200,000 of these a year go into a mini servo's gear train. The gear turns free on a fixed 1.5 mm steel pin at up to 1,490 rpm and passes 21 mN·m at stall. Expect grease and damp air.

Heights start at the boss that it runs on, which is 3.6 mm across. The driver is a 10-tooth pinion, module 0.2, 6.1 mm away, with teeth from 0 to 1.15 mm; directly above those teeth it has a wheel 4.9 mm across. The pinion's teeth are long and thick: 2.52 mm across the tips, and 0.37 mm thick on the pitch circle. The driven wheel has 29 teeth, module 0.35, stands 7.0 mm away and fills 1.15 to 2.15 mm. It is 10.6 mm across, and its teeth are 0.44 mm thick on the pitch circle. Pressure angle is 25° throughout. The reduction from the driver must be 5.1:1.

Another gear on the same pin rests on this one; its underside is at 2.45 mm. The side walls stand 5.4 mm from the axis.

With 6.1 mm centres and module 0.2, a 5.1:1 reduction means 51 teeth. At 10.46 mm across, the wheel keeps 0.17 mm from each wall. The second mesh, on 7.0 mm centres, leaves 11 teeth for the pinion.

The heights allow little: the wheel is 0.8 mm thick and stays 0.3 mm below both the driver's wheel and the driven one. The pinion stands on top and ends in a plain hub 0.1 mm high, on which the next gear turns. That hub is 2.35 mm above the underside, which leaves 0.05 mm of end play below and above.

I mould it in polyamide. The mesh has 0.4 module of root clearance and 0.06 mm of backlash, because a wheel this wide grows a lot for its tooth size in damp air. Three pin gates, evenly spaced, help to keep the thin wheel round; they end in shallow wells outside the thrust face. The bore is 1.54 mm.

The model, in build123d:

```python
"""Second gear. z = 0 is the underside of its wheel, 0.05 mm above the boss in the middle of its end play.

The heights z in STAGES count from the base of the case, 18.55 mm below the top of the boss.
"""

import math
from collections import namedtuple
from build123d import *

LEAD_IN = 0.2
RUN_PLAY = 0.04
CENTRE_PIN_D = 1.5
Stage = namedtuple("Stage", "module pinion wheel pinion_tip wheel_tip clearance thick backlash z face")
STAGES = [
    Stage(0.2, 10, 23, 1.3, 0.7, 0.3, 0.4, 0.04, 19.7, 0.8),
    Stage(0.2, 10, 51, 1.3, 0.65, 0.4, 0.45, 0.06, 18.6, 0.8),
    Stage(0.35, 11, 29, 1.17, 0.65, 0.35, 0.2, 0.07, 19.7, 1),
    Stage(0.5, 8, 20, 1.13, 0.65, 0.3, 0.2, 0.08, 21, 1.9),
    Stage(0.5, 8, 20, 1.13, 0.65, 0.3, 0.2, 0.08, 23.2, 4.3),
]
PRESSURE_ANGLE = 25
PINION_OVERHANG, HUB_H = 0.15, 0.1  # a pinion stands this far past its wheel, and ends in a plain thrust hub
Gates = namedtuple("Gates", "radius d well_d")
GATES = Gates(3.4, 0.8, 1.4)
GATE_COUNT = 3
GATE_WELL_DEPTH = 0.25
ON_BASE = (Align.CENTER, Align.CENTER, Align.MIN)
HANGING = (Align.CENTER, Align.CENTER, Align.MAX)
Teeth = namedtuple("Teeth", "module count tip depth clearance thick backlash")


def pinion_of(stage):
    return Teeth(stage.module, stage.pinion, stage.module * (stage.pinion / 2 + stage.pinion_tip), stage.module * (stage.pinion_tip + stage.wheel_tip), stage.clearance, stage.thick, stage.backlash)


def wheel_of(stage):
    return pinion_of(stage)._replace(count=stage.wheel, tip=stage.module * (stage.wheel / 2 + stage.wheel_tip), thick=-stage.thick)


def polar(radius, degrees):
    return radius * math.cos(math.radians(degrees)), radius * math.sin(math.radians(degrees))


def wheel_top(k):
    return STAGES[k].z + STAGES[k].face


def gear_top(k):
    """Height of the hub on top of the pinion that drives stage k."""
    return wheel_top(k) + PINION_OVERHANG + HUB_H


def level(z):
    return Plane.XY.offset(z)


def gear_outline(z, teeth):
    """Involute teeth with round roots; one tooth points along +X."""
    alpha, pitch = math.radians(PRESSURE_ANGLE), 360 / teeth.count
    base, tip = teeth.module * teeth.count / 2 * math.cos(alpha), teeth.tip
    root, foot = tip - teeth.depth - teeth.clearance * teeth.module, max(base, tip - teeth.depth)
    involute = lambda angle: math.tan(angle) - angle
    thickness = (math.pi / 2 + teeth.thick - teeth.backlash / teeth.module / 2) / teeth.count
    radii = [foot + (tip - foot) * share for share in (0, 0.1, 0.3, 0.6, 1)]
    flank = [(r, math.degrees(thickness + involute(alpha) - involute(math.acos(base / r)))) for r in radii]
    with BuildSketch(level(z)) as gear:
        with BuildLine():
            for middle in (k * pitch for k in range(teeth.count)):
                rising, falling = ([polar(r, middle + side * half) for r, half in flank] for side in (-1, 1))
                Spline(*rising)
                Line(rising[-1], falling[-1])
                Spline(*falling[::-1])
                ThreePointArc(falling[0], polar(root, middle + pitch / 2), polar(foot, middle + pitch - flank[0][1]))
        make_face()
    return gear.sketch


def gate_wells(gates):
    """The wells in a wheel's flat face, at z = 0: the tool to cut them with."""
    with BuildPart() as wells:
        with PolarLocations(gates.radius, GATE_COUNT):
            Cone(gates.well_d / 2, gates.well_d / 2 - GATE_WELL_DEPTH / 2, GATE_WELL_DEPTH, align=ON_BASE)
    return wells.part


k = 1
shaft_d = CENTRE_PIN_D
height = gear_top(2) - STAGES[1].z
gates = GATES
hub_d = 0

driven, pinion = STAGES[k], pinion_of(STAGES[k + 1])
with BuildPart() as gear:
    extrude(gear_outline(0, wheel_of(driven)), amount=driven.face)
    extrude(gear_outline(driven.face, pinion), amount=height - HUB_H - driven.face)
    Cylinder(pinion.tip - pinion.depth - 1.1 * pinion.clearance * pinion.module, height, align=ON_BASE)
    if hub_d:
        Cylinder(hub_d / 2, HUB_H, align=HANGING)
    add(gate_wells(gates), mode=Mode.SUBTRACT)
    with Locations((0, 0, height)):
        Hole((shaft_d + RUN_PLAY) / 2)
    chamfer(gear.faces().sort_by(Axis.Z)[0].inner_wires().sort_by_distance((0, 0, 0))[0].edges(), LEAD_IN / 2)

result = gear.part
```
